Pupils want to build outwards from a wall of 20 mm cubes: a jib, a shelf, a roof edge. This bracket gives them a long arm from a single joint.
- Reach: at least 120 mm from the wall.
- Joint: one cube's window, its centre 10 mm below the bracket's top line. The window is 12.0 mm square behind a 3.9 mm border, with room beyond to 6.6 mm from the middle. A hand-made joint there is expected to part at 27 N.
- The wall goes on flat for at least 40 mm below the top line.
- Load: 2 N pressing down at the far end.
- Width: one cube, at most 20 mm, so that brackets fit side by side.
- It lies flat in a storage bin 157 x 123 mm.
- 32,000 a year.

The joint is the weak point, not the arm. At 140 mm, seven cubes, 2 N makes a moment of 280 N mm. If the bracket bore on the wall only down to the edge of its own cube, 10 mm below the snap, the snap would be pulled with 28 N and part. I run a heel down to 36 mm. The lever becomes 26 mm and the pull 11 N, two fifths of what the joint holds.

From the 12 mm thick heel the arm sweeps out through a 14 mm radius and thins to 8 mm at the tip, as the bending moment falls.

It is moulded in ABS, which suits the snap's fingers. The body is 19.8 mm wide and cored from one side, with 2 mm walls. Behind the snap a solid pad roots the fingers. The top carries 20 shallow V grooves. With its snap the piece is 146 mm long and fits the bin.

The part in CadQuery (millimetres):

```python
"""Corbel."""

import math
import cadquery as cq

GRID, BODY, WINDOW, LEAST_DRAFT = 20, 19.8, 12, 0.6
HALF = BODY / 2
BAR = (BODY - WINDOW) / 2
MOUTH = WINDOW + 0.14
GROOVE = 0.6
LEAD_IN = 0.4
FLOAT = 0.3
SNAP_IN, SNAP_OUT, BARB, BARB_LAND, SNAP_LENGTH, ROOT = 4.75, 5.95, 0.4, 0.2, 5.7, 0.3
FINGER_FROM, FINGER_WIDTH, TAB_FROM, TAB_LENGTH = 0.2, 4.2, 1, 3.4  # offset, so that snaps on neighbouring faces pass each other
FINGER_TIP, SINK, SLIT = 5.65, 2.4, 1  # a finger is rooted under the shoulder, with a slit round it, and strains 1.1 %
BARB_FOOT, BARB_RAMP = BAR - 0.06, 60  # the ramp presses on the window's inner edge: about 11 N to snap on, 27 N to pull off
BARB_OUT, CREST = SNAP_OUT + BARB, BARB_FOOT + BARB / math.tan(math.radians(BARB_RAMP))
PLATE = 2
CORBEL_LENGTH, CORBEL_HEEL, CORBEL_LEG, CORBEL_TIP, CORBEL_ARM, CORBEL_SWEEP, CORBEL_RIB_PITCH = 140, 36, 12, 8, 17, 14, 6.5


def lean(depth):
    return depth * math.tan(math.radians(LEAST_DRAFT))


def taper(length, width, height):
    """A drafted block that stands on z = 0 and narrows upward; a negative height hangs it below."""
    block = cq.Workplane("XY").rect(length, width).extrude(abs(height), taper=LEAST_DRAFT)
    return block if height > 0 else block.rotate((0, 0, 0), (1, 0, 0), 180)


def snap_side():
    """One side of a snap, at +x: a barbed finger that thickens to a filleted root under the shoulder at z = 0, and a guide tab."""
    inner, foot = lambda z: (SNAP_IN + lean(z), z), BARB_OUT + SLIT / 2
    bend = SLIT / 2 * math.sqrt(0.5)
    finger = (
        cq.Workplane("XZ", origin=(0, FINGER_FROM, 0))
        .moveTo(*inner(-SINK))
        .lineTo(foot, -SINK)
        .threePointArc((foot - bend, SLIT / 2 - SINK - bend), (BARB_OUT, SLIT / 2 - SINK))
        .lineTo(BARB_OUT, 0)
        .lineTo(SNAP_OUT, LEAD_IN)
        .lineTo(SNAP_OUT, BARB_FOOT)
        .lineTo(BARB_OUT, CREST)
        .lineTo(BARB_OUT, CREST + BARB_LAND)
        .lineTo(FINGER_TIP, SNAP_LENGTH)
        .lineTo(*inner(SNAP_LENGTH))
        .close()
        .extrude(-FINGER_WIDTH)
        .intersect(taper(GRID, FINGER_WIDTH, HALF).translate((0, FINGER_FROM + FINGER_WIDTH / 2, -SINK)))
    )
    tab = (
        cq.Workplane("XZ")
        .polyline([inner(-ROOT), (SNAP_OUT, -ROOT), (SNAP_OUT, TAB_LENGTH), inner(TAB_LENGTH)])
        .close()
        .extrude(HALF)
        .intersect(taper(GRID, SNAP_OUT - TAB_FROM + 2 * lean(ROOT), HALF).translate((0, -(TAB_FROM + SNAP_OUT) / 2, -ROOT)))
        .faces(">Z")
        .edges(">X or <Y")
        .chamfer(LEAD_IN)
    )
    return finger.union(tab)


def snap():
    """A snap that points up from z = 0, its fingers at +x and -x."""
    side = snap_side()
    return side.union(side.rotate((0, 0, 0), (0, 0, 1), 180))


def snap_relief():
    """The pockets in which a snap's fingers are rooted, below z = 0."""
    pocket = taper(BARB_OUT - SNAP_IN + 2 * SLIT, MOUTH / 2 + TAB_FROM, -SINK).translate(
        ((SNAP_IN + BARB_OUT) / 2, (MOUTH / 2 - TAB_FROM) / 2, 0)
    )
    return pocket.union(pocket.rotate((0, 0, 0), (0, 0, 1), 180))


def add_snap(part, face):
    """Roots a snap in the part, on the given face."""
    return part.cut(snap_relief().val().moved(face)).union(snap().val().moved(face))


# z points out of the face, and x to a finger of the snap on it
CORBEL_FACE = cq.Plane(origin=(0, GRID / 2, 0), xDir=(0, 1, 0), normal=(-1, 0, 0)).location


def corbel_outline(inset=0):
    corner = (CORBEL_LEG - inset, CORBEL_ARM - inset)
    points = [
        (inset, inset),
        (CORBEL_LENGTH - inset, inset),
        (CORBEL_LENGTH - inset, CORBEL_TIP - inset),
        corner,
        (CORBEL_LEG - inset, CORBEL_HEEL - inset),
        (inset, CORBEL_HEEL - inset),
        (inset, inset),
    ]
    return (
        cq.Sketch()
        .polygon(points)
        .vertices(cq.selectors.NearestToPointSelector((*corner, 0)))
        .fillet(CORBEL_SWEEP + inset)
    )


def make_corbel():
    """A long hollow bracket with a swept heel and a grooved top. The wall is at x = 0 and the top line at y = 0; y points down."""
    base = cq.Workplane("XY", origin=(0, 0, -HALF))
    corbel = base.placeSketch(corbel_outline()).extrude(BODY, taper=LEAST_DRAFT)
    hollow = (
        cq.Workplane("XY", origin=(0, 0, -HALF))
        .placeSketch(corbel_outline(PLATE))
        .extrude(BODY - PLATE, taper=LEAST_DRAFT)
    )
    root = taper(BAR, BODY - PLATE, PLATE - BODY).translate((PLATE + FLOAT, GRID / 2 - FLOAT, HALF - PLATE))  # it roots the snap
    corbel = corbel.cut(hollow).union(root)

    # V grooves that follow the drafted top
    vee = cq.Sketch().polygon([(-GROOVE, 0), (GROOVE, 0), (0, GROOVE), (-GROOVE, 0)])
    grooves = (
        cq.Workplane(cq.Plane(origin=(CORBEL_LENGTH / 2, lean(HALF) - 0.05, 0), xDir=(1, 0, 0), normal=(0, lean(1), 1)))
        .rarray(CORBEL_RIB_PITCH, 1, int(CORBEL_LENGTH / CORBEL_RIB_PITCH) - 1, 1)
        .placeSketch(vee)
        .extrude((GRID + 2) / 2, both=True)
    )
    return add_snap(corbel.cut(grooves), CORBEL_FACE)


result = make_corbel()
```
